A robot's turning motor stands too far from its reducer for two gears to meet. This intermediate gear joins them; 300 are made a year.

Both mates are spur gears of module 3, 28 mm wide, with their lower faces 3 mm above the floor of the gear room. The motor pinion has 22 teeth at 108 mm from this gear's axis, and the reducer's gear has 66 teeth at 174 mm, on the opposite side. The pinion brings 100 N m at its peak, in both directions, at up to 2,900 rpm.

The gear turns on a 25 x 52 x 20.6 mm double-row bearing on a fixed pin, whose lower face is 6 mm above the floor. The room is 168 mm across and 36 mm high, and is greased. The gear goes in from above.

The two centre distances leave one answer: 50 teeth, 150 mm pitch diameter and 156 mm outside, 6 mm clear of the wall. The face is 28 mm wide like its mates.

The peak tooth force is 100 / 0.033 = 3.0 kN, about 88 MPa at the tooth root. An idler's teeth bend both ways in each turn, so I use 42CrMo4, hobbed and then induction-hardened for wear. As the mates stand on opposite sides, their tooth forces add up to 6 kN on the bearing, while the separating forces cancel.

The bearing sits inside the gear. A lip with a 46 mm hole and 3 mm thick holds it from below, and a circlip in a 55 mm groove holds it from above, so gear and bearing are pressed onto the pin as one. The seat is ground 0.02 mm under 52 mm, because the outer ring turns with the gear and would creep in a loose fit.

The part in FreeCAD (millimetres):

```python
"""Idler. Its lower face is on z = 0, which is 3 mm above the floor of the gear room."""

import math
import FreeCAD as App
import Part
from FreeCAD import Vector

PRESS = 0.02  # interference of bearing seats and pins
UP = Vector(0, 0, 1)


def polar(r, angle):
    return Vector(r * math.cos(math.radians(angle)), r * math.sin(math.radians(angle)), 0)


def revolved(points):
    """The solid of an outline (diameter, z) about z."""
    corners = [Vector(d / 2, 0, z) for d, z in points]
    return Part.Face(Part.makePolygon(corners + corners[:1])).revolve(Vector(0, 0, 0), UP, 360)


def spur_outline(teeth, module, backlash):
    """An involute spur gear at 20 degrees, with a tooth on +x."""
    pitch, pressure = module * teeth / 2, math.radians(20)
    base, root, tip = pitch * math.cos(pressure), pitch - 1.25 * module, pitch + module

    def half(r):
        roll = math.acos(min(base / r, 1))
        return math.degrees((math.pi * module / 2 - backlash) / (2 * pitch) + math.tan(pressure) - pressure - math.tan(roll) + roll)

    low, step, edges = max(base, root), 360 / teeth, []
    radii = (low, (low + tip) / 2, tip)
    for k in range(teeth):
        rise, fall = ([polar(r, k * step + s * half(r)) for r in radii] for s in (-1, 1))
        feet = [polar(root, a) for a in (k * step - half(low), k * step + half(low), (k + 1) * step - half(low))]
        if low > root:
            edges.append(Part.makeLine(feet[0], rise[0]))
        edges += [Part.Arc(*rise).toShape(), Part.Arc(rise[2], polar(tip, k * step), fall[2]).toShape(),
                  Part.Arc(*fall[::-1]).toShape()]
        if low > root:
            edges.append(Part.makeLine(fall[0], feet[1]))
        edges.append(Part.Arc(feet[1], polar(root, (k + 0.5) * step), feet[2]).toShape())
    return Part.Face(Part.Wire(edges))


IDLER_BEARING = (25, 52, 20.6)  # 3205
CIRCLIPS = {52: (55, 2.15, 2), 62: (65, 2.15, 2), 80: (83.5, 2.65, 2.5), 85: (88.5, 3.15, 3)}  # DIN 472, by bore: groove diameter, groove width, thickness
GEAR_WIDTH = 28
MODULE = 3
IDLER_TEETH = 50
BACKLASH = 0.1
IDLER_SHOULDER = 3
IDLER_CLIP, IDLER_GROOVE = IDLER_SHOULDER + IDLER_BEARING[2], CIRCLIPS[IDLER_BEARING[1]]
CHAMFER = 0.5

tip = MODULE * (IDLER_TEETH + 2)
seat = IDLER_BEARING[1] - PRESS
bore = 46
groove_end = IDLER_CLIP + IDLER_GROOVE[1]

# The outside stands clear of the tooth tips, and its end cones chamfer them
outer = [(tip - 2 * CHAMFER, 0), (tip + 2 * CHAMFER, 2 * CHAMFER),
         (tip + 2 * CHAMFER, GEAR_WIDTH - 2 * CHAMFER), (tip - 2 * CHAMFER, GEAR_WIDTH)]
inner = [(bore + 2 * CHAMFER, 0), (bore, CHAMFER),
         (bore, IDLER_SHOULDER - CHAMFER), (bore + 2 * CHAMFER, IDLER_SHOULDER),
         (seat, IDLER_SHOULDER), (seat, IDLER_CLIP),
         (IDLER_GROOVE[0], IDLER_CLIP), (IDLER_GROOVE[0], groove_end),
         (seat, groove_end), (seat, GEAR_WIDTH - CHAMFER), (seat + 2 * CHAMFER, GEAR_WIDTH)]
blank = revolved(outer + inner[::-1])
blank.rotate(Vector(0, 0, 0), UP, 180 / IDLER_TEETH)  # the seam lies in a tooth gap

teeth = spur_outline(IDLER_TEETH, MODULE, BACKLASH)
teeth.translate(Vector(0, 0, -1))
gear = blank.common(teeth.extrude(UP * (GEAR_WIDTH + 2)))

result = gear
Part.show(result)
```
